All positions run from the mounting face, rear positive, on this servo motor's shaft. The customer's hub needs 19 k6 from −40 to a shoulder at −2.7 mm, a 6 × 6 × 25 mm key and an M6 end thread to DIN 332 D. A 20 × 15 mm bearing sits from 8 to 23 mm; rotor cores and end rings of 24 mm bore fill 33 to 89.8 mm, clocked by a 4 × 4 × 45 mm key centred at 61.4 mm; a 15 × 11 mm bearing starts at 106 mm; and an encoder with an 8 mm D-bore, its flat 3.5 mm from the axis, is held against the end at 132 mm by an M3 screw. Core key and flat stand 90° from the hub's key. It turns at 5000 rpm with 440 N of belt pull at −20 mm and 10.2 N m peaks; 6,000 a year.

Belt pull bends the shaft most at the front bearing: 440 N × 35.5 mm is 15.6 N m, or 20 MPa on 20 mm. Plain C45 is ample, so it is turned from bar, milled for keyways and flat, and ground on its seats.

A 27 mm collar between 23 and 33 mm is the largest step. It stops the front bearing on one side and the first end ring on the other. From there the diameters fall toward both ends, so each part slides on over smaller steps. Reliefs 1.5 mm wide let the wheel run out at the seating shoulders.

The hub's shoulder is only 0.5 mm high, so its edge is broken by 0.1 mm, which keeps a 0.4 mm land. The front journal is m5, as its grip has to hold thrust toward the rear. The rear one is k5, which takes less play out of the small bearing. The hub's keyway is open at the tip and ends in the cutter's curved run-out.

CAD program (FreeCAD, mm):

```python
"""Shaft."""

import math
import FreeCAD as App
import Part
from FreeCAD import Vector

PILOT_H = 2.7
EDGE = 0.4
PITCH = {3: 0.5, 4: 0.7, 6: 1}
FRONT_BEARING = (20, 52, 15, 28)  # 6304-2RS
REAR_BEARING = (15, 35, 11, 21.4)  # 6202-2RS
FRONT_BEARING_Z, REAR_BEARING_Z = 8, 106
STACK_Z = 36
SHAFT_D, SHAFT_OUT = 19, 40  # IEC 72-1: 19 k6, and 40 from the mounting face; the shoulder is level with the pilot, so a hub's seat is 37.3 long
SHOULDER_BREAK = 0.1
KEY, KEY_L, KEYWAY_DEPTH, KEYWAY_CUTTER = 6, 25, 3.5, 28  # DIN 6885 B
END_FIT, KEY_FIT = 0.01, 0.03  # within k6 for the shaft end and P9 for the keyway
FRONT_JOURNAL_FIT, REAR_JOURNAL_FIT = 0.012, 0.006  # within m5 in front, where the fit takes the thrust, and k5 behind, which leaves the small bearing its play
END_TAP, END_TAP_L, END_DRILL_L, END_CONE_D = 6, 16, 21, 9.2  # DIN 332 D M6
COLLAR_D, CORE_BORE, CORE_FIT, NECK_D = 27, 24, 0.03, 20
CORE_KEY = 4
CORE_KEYWAY_L = 45.2
CORE_KEYWAY_DEPTH = 2.5
STUB_D, STUB_FIT, STUB_END, STUB_FLAT, STUB_FLAT_L = 8, 0.02, 132, 3.5, 6  # the flat clocks the encoder to the magnets
STUB_TAP_L, STUB_DRILL_L, STUB_CONE_D = 7, 9, 4.4
RELIEF_W, RELIEF_DEPTH = 1.5, 0.2
ROTOR_L = 50.8
CORE_L = ROTOR_L / 2
RING_T = 3


def lean(height, degrees):
    return height * math.tan(math.radians(degrees))


def revolved(points):
    """A closed outline of (radius, z), revolved about Z."""
    outline = [Vector(r, 0, z) for r, z in points]
    face = Part.Face(Part.makePolygon(outline + outline[:1]))
    return face.revolve(Vector(0, 0, 0), Vector(0, 0, 1), 360)


def slot(x, y, z, length, width):
    """Face of a slot along Z, normal to Y; length is between the arcs' centres."""
    r, h = width / 2, length / 2
    a, b = Vector(x - r, y, z - h), Vector(x - r, y, z + h)
    c, d = Vector(x + r, y, z + h), Vector(x + r, y, z - h)
    return Part.Face(Part.Wire([
        Part.LineSegment(a, b).toShape(),
        Part.Arc(b, Vector(x, y, z + h + r), c).toShape(),
        Part.LineSegment(c, d).toShape(),
        Part.Arc(d, Vector(x, y, z - h - r), a).toShape(),
    ]))


def tapped(d, tap, drill, z=0, way=1, cone=0):
    """A blind thread with its tap drill and point, from z; cone is the mouth of a 60 degree centre."""
    core = (d - PITCH[d]) / 2
    mouth = [(cone / 2, 0), (d / 2, (cone - d) / 2 / lean(1, 30))] if cone else [(d / 2, 0)]
    points = [(0, 0), *mouth, (d / 2, tap), (core, tap), (core, drill), (0, drill + lean(core, 31))]
    return revolved([(r, z + way * depth) for r, depth in points])


def shaft_steps():
    """Diameter, start and end of each step, from the tip."""
    shoulder, ring = FRONT_BEARING_Z + FRONT_BEARING[2], STACK_Z - RING_T
    core_end, journal_end = STACK_Z + ROTOR_L + RING_T + 1, REAR_BEARING_Z + REAR_BEARING[2] + 1
    return [(SHAFT_D + END_FIT, -SHAFT_OUT, -PILOT_H), (FRONT_BEARING[0] + FRONT_JOURNAL_FIT, -PILOT_H, shoulder), (COLLAR_D, shoulder, ring), (CORE_BORE + CORE_FIT, ring, core_end),
            (NECK_D, core_end, REAR_BEARING_Z), (REAR_BEARING[0] + REAR_JOURNAL_FIT, REAR_BEARING_Z, journal_end), (STUB_D - STUB_FIT, journal_end, STUB_END)]


def shaft_reliefs():
    """Root diameter and start of the grinding reliefs at the three seating shoulders"""
    steps = shaft_steps()
    return [(steps[1][0] - 2 * RELIEF_DEPTH, steps[1][2] - RELIEF_W), (steps[3][0] - 2 * RELIEF_DEPTH, steps[3][1]), (steps[5][0] - 2 * RELIEF_DEPTH, steps[5][1])]


def step_break(n):
    """A step's chamfer. The low shoulder that the driven hub bears on is only broken."""
    return SHOULDER_BREAK if n == 1 else EDGE


def shaft_outline():
    points = []
    for n, (d, start, end) in enumerate(shaft_steps()):
        edge = step_break(n)
        points += [(d / 2 - edge, start), (d / 2, start + edge)] if n <= 2 else [(d / 2, start)]
        points += [(d / 2, end - edge), (d / 2 - edge, end)] if n >= 2 else [(d / 2, end)]
    return points


floor = SHAFT_D / 2 - KEYWAY_DEPTH
shaft = revolved([(0, -SHAFT_OUT), *shaft_outline(), (0, STUB_END)])
for d, z in shaft_reliefs():
    shaft = shaft.cut(revolved([(d / 2, z), (d / 2 + 1, z), (d / 2 + 1, z + RELIEF_W), (d / 2, z + RELIEF_W)]))
shaft = shaft.cut(tapped(END_TAP, END_TAP_L, END_DRILL_L, -SHAFT_OUT, 1, END_CONE_D))
shaft = shaft.cut(tapped(3, STUB_TAP_L, STUB_DRILL_L, STUB_END, -1, STUB_CONE_D))

# keyway: open at the tip, with the cutter's run-out toward the motor
key_w = KEY - KEY_FIT
keyway = slot(floor + KEYWAY_CUTTER / 2, -key_w / 2, -SHAFT_OUT, 2 * KEY_L, KEYWAY_CUTTER)
shaft = shaft.cut(keyway.extrude(Vector(0, key_w, 0)))

# the cores' keyway and the encoder's flat lie one pole pair on from it
core_key_w = CORE_KEY - KEY_FIT
core_keyway = slot(0, CORE_BORE / 2 - CORE_KEYWAY_DEPTH, STACK_Z + CORE_L, CORE_KEYWAY_L - core_key_w, core_key_w)
shaft = shaft.cut(core_keyway.extrude(Vector(0, CORE_KEY, 0)))
shaft = shaft.cut(Part.makeBox(STUB_D, STUB_D, STUB_FLAT_L, Vector(-STUB_D / 2, STUB_FLAT, STUB_END - STUB_FLAT_L)))

result = shaft.removeSplitter()
Part.show(result)
```
